Four free rollers sit in one row of an omni wheel, between two plates that meet on a seam plane; this is the plate on the open side. Datums are the seam and the wheel axis. The rollers' 2 mm steel pins, 24 mm long, lie in the seam 17.5 mm from the axis, square to each other. Each roller is 13 mm thick and 19.5 mm long, and the wheel's rolling circle is 48 mm. M2 screws, with heads 4 mm across and 1.6 mm high, join the plates midway between rollers at 17.8 mm radius. A spigot 8 mm round with flats 6.4 mm apart drives the wheel, its flats turned 22.5 degrees anticlockwise, seen from the open side, from the line of two screws. It ends 2 mm from the seam, against a cap 14 mm across and 4 mm deep, or a 13 mm hub. One roller may carry 29 N. Yearly need: 3,000.

At 3,000 a year a moulding pays, and PA6 is tough enough for a wheel that hits furniture. The mould parts at the seam, so the half-round pin beds, the bore and the pockets all pull straight out.

- **Outline:** a four-lobed cross 46.6 mm across stays 0.7 mm inside the rolling circle. The gaps are 20 mm wide, which leaves 0.25 mm at each roller end, and widen away from the seam with 1 degree of draft.
- **Pin beds:** each pin end rests on 2 mm of plastic. With the floor under a roller's middle, each end takes half of the 29 N; near the roller's end, almost all of it falls on one. Even the whole 29 N over 2 × 2 mm is 7.3 MPa, far below the 40 MPa or so at which damp PA6 yields. End ramps centre the pin as the plates close.
- **Faces:** the cap lies in a 14.3 mm recess. The face slopes gently from it to rounded rims, which helps furniture slide past. Screw heads are sunk, with 3.4 mm of plastic under them.
- **Pockets:** a 4 mm hollow in each lobe thins the thick root.

The model, in FreeCAD:

```python
"""Wheel outer plate."""

import math
import FreeCAD as App
import Part
from FreeCAD import Vector

WHEEL_D = 48
ROLLERS = 4
ROLLER_D = 13
ROLLER_R = (WHEEL_D - ROLLER_D) / 2
PIN_D, PIN_L = 2, 24
PIN_PLAY, PIN_LEAD = 0.1, 0.4  # a ramp at each end of its bed centres the pin
PLATE_D, PLATE_T = 46.6, 5
GAP_W, GAP_FLOOR, GAP_CORNER, GAP_FILLET = 20, 10.4, 12.3, 2.5  # a roller's gap in the plate
DRAFT = 1
LOBE_SCREW_R = 17.8
LOBE_HEAD_D, LOBE_HEAD_DEPTH = 4.2, 1.6
LOBE_HOLE = 2.2
RIM_W, CROWN_H, CROWN_SLOPE = 5.3, 5.8, 3  # the lobes' rounded rim; the outer plate's face rises gently from it to the hub cap
CORING_ROOT = 0.6
LOBE_CORING_D, LOBE_CORING_R, LOBE_CORING_DEPTH = 4, 11, 3.5
KEY_ANGLE = 90 / ROLLERS  # the bore's flats lie so, and a row turned over stands 45 degrees on
RECESS_D, RECESS_FLOOR, RECESS_ROOT = 14.3, 2, 0.3  # takes the hub cap; its floor lies so far from the seam
SPIGOT_D = 8
SPIGOT_AF = 6.4
SPIGOT_PLAY = 0.1
UP = Vector(0, 0, 1)


def polar(shape, radius, start=0):
    """Copies of a shape, one per roller, spread round z from the angle start."""
    moved = shape.translated(Vector(radius, 0, 0))
    return [moved.rotated(Vector(0, 0, 0), UP, start + i * 360 / ROLLERS) for i in range(ROLLERS)]


def tangent_arc(start, end, tangent):
    """An arc that leaves start along tangent, and its direction at the end."""
    chord = end - start
    along = Vector(chord).normalize()
    tangent = Vector(tangent).normalize()
    way = along + tangent
    middle = start + way * (chord.Length / 2 / way.dot(along))
    return Part.Arc(start, middle, end).toShape(), along * (2 * tangent.dot(along)) - tangent


def two_flats(d, across, angle, height, shrink):
    """A round section with two flats that run along angle, narrower by shrink at its top."""
    cone = Part.makeCone(d / 2, (d - shrink) / 2, height)
    low, high = across / 2, (across - shrink) / 2
    flats = Part.Face(Part.makePolygon([
        Vector(-d, -low, 0), Vector(-d, low, 0), Vector(-d, high, height), Vector(-d, -high, height), Vector(-d, -low, 0),
    ])).extrude(Vector(2 * d, 0, 0))
    return cone.common(flats).rotated(Vector(0, 0, 0), UP, angle)


def gap_outline(grow, z):
    """A roller's gap with rounded corners, grown all round."""
    depth = GAP_CORNER - GAP_FLOOR
    floor_r = (depth**2 + (GAP_W / 2) ** 2) / (2 * depth)
    floor_x = GAP_FLOOR + floor_r
    y = GAP_W / 2 - GAP_FILLET
    x = floor_x - math.sqrt((floor_r - GAP_FILLET) ** 2 - y**2)
    a = math.atan2(y, floor_x - x)
    b = (a + math.pi / 2) / 2
    r, side, far = GAP_FILLET + grow, GAP_W / 2 + grow, PLATE_D + grow

    top = Vector(x, side, z)
    top_mid = Vector(x - r * math.cos(b), y + r * math.sin(b), z)
    top_end = Vector(x - r * math.cos(a), y + r * math.sin(a), z)
    bottom, bottom_mid, bottom_end = [Vector(p.x, -p.y, z) for p in (top, top_mid, top_end)]
    edges = Part.makePolygon([top, Vector(far, side, z), Vector(far, -side, z), bottom]).Edges
    edges += [
        Part.Arc(bottom, bottom_mid, bottom_end).toShape(),
        Part.Arc(bottom_end, Vector(GAP_FLOOR - grow, 0, z), top_end).toShape(),
        Part.Arc(top_end, top_mid, top).toShape(),
    ]
    return Part.Wire(edges)


def plate_body():
    """A cross of four lobes on x and y, with the rollers' gaps between; the seam is on z = 0. The plate is crowned round a recess."""
    rim, shoulder = Vector(PLATE_D / 2, 0, 0), Vector(PLATE_D / 2 - RIM_W, 0, PLATE_T)
    root = Vector(RECESS_D / 2, 0, RECESS_FLOOR)
    mouth = Vector(RECESS_D / 2 + (CROWN_H - RECESS_FLOOR) * math.tan(math.radians(DRAFT)), 0, CROWN_H)

    setback = RECESS_ROOT * math.tan(math.radians(45 - DRAFT / 2))
    root_start = root - Vector(setback, 0, 0)
    root_end = root + (mouth - root).normalize() * setback
    centre = root_start + Vector(0, 0, RECESS_ROOT)
    root_mid = centre + (root - centre).normalize() * RECESS_ROOT

    crown, direction = tangent_arc(mouth, shoulder, Vector(1, 0, -math.tan(math.radians(CROWN_SLOPE))))
    rounding, _ = tangent_arc(shoulder, rim, direction)
    edges = Part.makePolygon([rim, Vector(0, 0, 0), Vector(0, 0, RECESS_FLOOR), root_start]).Edges
    edges += [
        Part.Arc(root_start, root_mid, root_end).toShape(),
        Part.makeLine(root_end, mouth),
        crown,
        rounding,
    ]
    body = Part.Face(Part.Wire(edges)).revolve(Vector(0, 0, 0), UP, 360)

    grow = CROWN_H * math.tan(math.radians(DRAFT))
    cutter = Part.makeLoft([gap_outline(0, 0), gap_outline(grow, CROWN_H)], True, True)
    return body.cut(polar(cutter, 0, 180 / ROLLERS)).removeSplitter()


def pin_bed():
    """Half a pin's seat along y, with a ramp at each end."""
    r, end = (PIN_D + PIN_PLAY) / 2, (PIN_L + 3 * PIN_PLAY) / 2
    half = [(end + PIN_LEAD, 0), (end, 1.5 * PIN_LEAD), (end, PIN_D)]
    outline = half + [(-y, z) for y, z in reversed(half)]
    points = [Vector(-PIN_D, y, z) for y, z in outline + outline[:1]]
    block = Part.Face(Part.makePolygon(points)).extrude(Vector(2 * PIN_D, 0, 0))
    return block.common(Part.makeCylinder(r, 2 * PIN_L, Vector(0, -PIN_L, 0), Vector(0, 1, 0)))


def plate_hollows():
    """What is cored from the seam side: bore, pin beds, screw holes, and a pocket in each lobe."""
    pocket = Part.makeCone(LOBE_CORING_D / 2, LOBE_CORING_D / 2 - 0.1, LOBE_CORING_DEPTH)
    pocket = pocket.makeFillet(CORING_ROOT, [e for e in pocket.Edges if e.CenterOfMass.z > LOBE_CORING_DEPTH - 0.01])
    shrink = 2 * RECESS_FLOOR * math.tan(math.radians(DRAFT / 2))
    bore = two_flats(SPIGOT_D + SPIGOT_PLAY + shrink, SPIGOT_AF + SPIGOT_PLAY + shrink, KEY_ANGLE, RECESS_FLOOR, shrink)
    screw_hole = Part.makeCylinder(LOBE_HOLE / 2, PLATE_T - LOBE_HEAD_DEPTH)
    return (
        polar(pocket, LOBE_CORING_R)
        + [bore]
        + polar(pin_bed(), ROLLER_R, 180 / ROLLERS)
        + polar(screw_hole, LOBE_SCREW_R)
    )


plate = plate_body().cut(plate_hollows())
head = Part.makeCone(LOBE_HEAD_D / 2, LOBE_HEAD_D / 2 + 0.05, LOBE_HEAD_DEPTH + 0.5, Vector(0, 0, PLATE_T - LOBE_HEAD_DEPTH))
plate = plate.cut(polar(head, LOBE_SCREW_R))

result = plate.removeSplitter()
Part.show(result)
```
